Design the cover for the rear half of a delivery robot's base; a front half meets it at the centre line. Measured from the floor and the robot's centre, it hangs from a steel plate 384 × 454 mm with its corners cut away, underside at 33 mm. It ends below a lid 414 × 484 mm, corner radius 72 mm, underside at 211.5 mm, whose lip reaches down 4.5 mm, set in 3.4 mm. A hatch 190 × 162 mm sits in the rear face, centred at 119 mm. Wheels 45 mm wide and 165 mm across turn 165 mm to each side of the centre, and casters 131 mm out and 166 mm back sweep 112 mm circles. A bumper below, 424 × 494 mm, takes collisions, so the cover sees only shoes and luggage. The bumper's carrier lies under the cover's foot, and M4 screws go up through both into threads in the plate, 62 mm out and 220.5 mm back, and 185.5 mm out and 95 mm back. It must come off with the upper body in place. Yearly need: 2,000.

Since the upper body stays on, the shell pulls off backward and is fastened only from below. The rear casters must first be turned fore and aft: one that points outward reaches 187 mm from the centre line, and would catch the flange ahead of it, whose inner edge is at 179 mm. A flange at its foot lies under the steel plate and has four 4.8 mm holes, two at the back and one at each side, where the plate has metal. The flange is cut away for the wheels, and by 116 mm circles for the casters.

PC-ABS, 3 mm thick, suits knocks from shoes, and 2,000 a year carries a mould. The wall leans out 1.4 mm from its knee to the top, so the core leaves upward; below the knee it draws in further. The hatch opening can't be formed in that direction and needs a slide. It measures 193 × 165 mm, for a gap of 1.5 mm all round.

The top edge stops 0.5 mm under the lid, whose lip backs it from inside with 0.4 mm of play. At the centre line the shell stops 0.3 mm short.

The part in FreeCAD (millimetres):

```python
"""Rear shell. z = 0 is its underside, 30 mm above the floor; x and y start at the robot's centre, and +y is the rear."""

import math

import FreeCAD as App
import Part
from FreeCAD import Vector

SIDES = (1, -1)  # right, left, as seen from the robot's front, which faces -y; names that end in _Z are heights above the floor
WALL = 3
BASE_W, BASE_D, BASE_R = 414, 484, 72
BASE_CORNER = (BASE_W / 2 - BASE_R, BASE_D / 2 - BASE_R)
SHELL_Z, SHELL_H, SHELL_SEAM = 30, 181, 0.6
SHELL_TUCK, SHELL_KNEE, SHELL_LEAN, SHELL_FLANGE = 8, 42, 1.4, 28  # it draws in below its knee
SHELL_SCREWS = [(sx * x, sy * y) for sy in (-1, 1) for sx in SIDES for x, y in ((62, 220.5), (185.5, 95))]
SHELL_HOLE = 4.8
SERVICE_Z, SERVICE_W, SERVICE_H = 119, 190, 162  # hatch at the back
WHEEL_W = 45
TRACK = 330
CASTER_X = 131
CASTER_Y = 166
CASTER_SWEEP = 116
CASTERS = [(sx * CASTER_X, sy * CASTER_Y) for sx in SIDES for sy in (-1, 1)]


def outline(points):
    """A closed outline through (u, v) or (u, v, corner radius)."""
    corners = [Vector(p[0], 0, p[1]) for p in points]
    bends = []  # the points along each corner's rounding, or just the corner
    for i, p in enumerate(points):
        corner = corners[i]
        if len(p) == 2:
            bends.append([corner])
            continue
        radius = p[2]
        back = (corners[i - 1] - corner).normalize()
        ahead = (corners[(i + 1) % len(corners)] - corner).normalize()
        half = back.getAngle(ahead) / 2
        length = radius / math.tan(half)
        middle = corner + (back + ahead).normalize() * (radius / math.sin(half) - radius)
        bends.append([corner + back * length, middle, corner + ahead * length])
    edges = []
    for i, bend in enumerate(bends):
        edges.append(Part.LineSegment(bends[i - 1][-1], bend[0]).toShape())
        if len(bend) == 3:
            edges.append(Part.Arc(*bend).toShape())
    return Part.Face(Part.Wire(edges))


def shell_side(inset=0):
    """The base shell's side, from its bottom edge up, at that depth under its face."""
    return [(BASE_R - SHELL_TUCK - 0.75 * inset, inset, 6 - inset), (BASE_R - SHELL_LEAN - inset, SHELL_KNEE, 200), (BASE_R - inset, SHELL_H)]


def shell_half():
    """One half of the base shell, with the flange that lies under the bottom plate."""
    section = [(BASE_R - SHELL_FLANGE, 0), *shell_side(), *shell_side(WALL)[::-1], (BASE_R - SHELL_FLANGE, WALL)]
    cx, cy = BASE_CORNER
    centre, up = Vector(cx, cy, 0), Vector(0, 0, 1)
    across = outline(section).translated(centre)
    along = across.rotated(centre, up, 90)

    corner = across.revolve(centre, up, 90)
    side = across.extrude(Vector(0, SHELL_SEAM / 2 - cy, 0))
    back = along.extrude(Vector(-2 * cx, 0, 0))
    mirrored = [s.mirror(Vector(0, 0, 0), Vector(1, 0, 0)) for s in (corner, side)]
    half = back.multiFuse([corner, side, *mirrored]).removeSplitter()

    width, depth = TRACK + WHEEL_W + 7, 160
    opening = Part.makeBox(width, depth, WALL, Vector(-width / 2, -depth / 2, 0))
    opening = opening.makeFillet(4, [e for e in opening.Edges if e.BoundBox.ZLength > WALL / 2])
    cuts = [opening]
    cuts += [Part.makeCylinder(CASTER_SWEEP / 2, WALL, Vector(x, y, 0)) for x, y in CASTERS]
    cuts += [Part.makeCylinder(SHELL_HOLE / 2, WALL, Vector(x, y, 0)) for x, y in SHELL_SCREWS]
    return half.cut(cuts)


def make_rear_shell():
    width, height, depth = SERVICE_W + 3, SERVICE_H + 3, 16
    hatch = Part.makeBox(width, depth, height, Vector(-width / 2, BASE_D / 2 - depth, SERVICE_Z - SHELL_Z - height / 2))
    hatch = hatch.makeFillet(9, [e for e in hatch.Edges if e.BoundBox.YLength > depth / 2])
    return shell_half().cut(hatch).removeSplitter()


result = make_rear_shell()
Part.show(result)
```
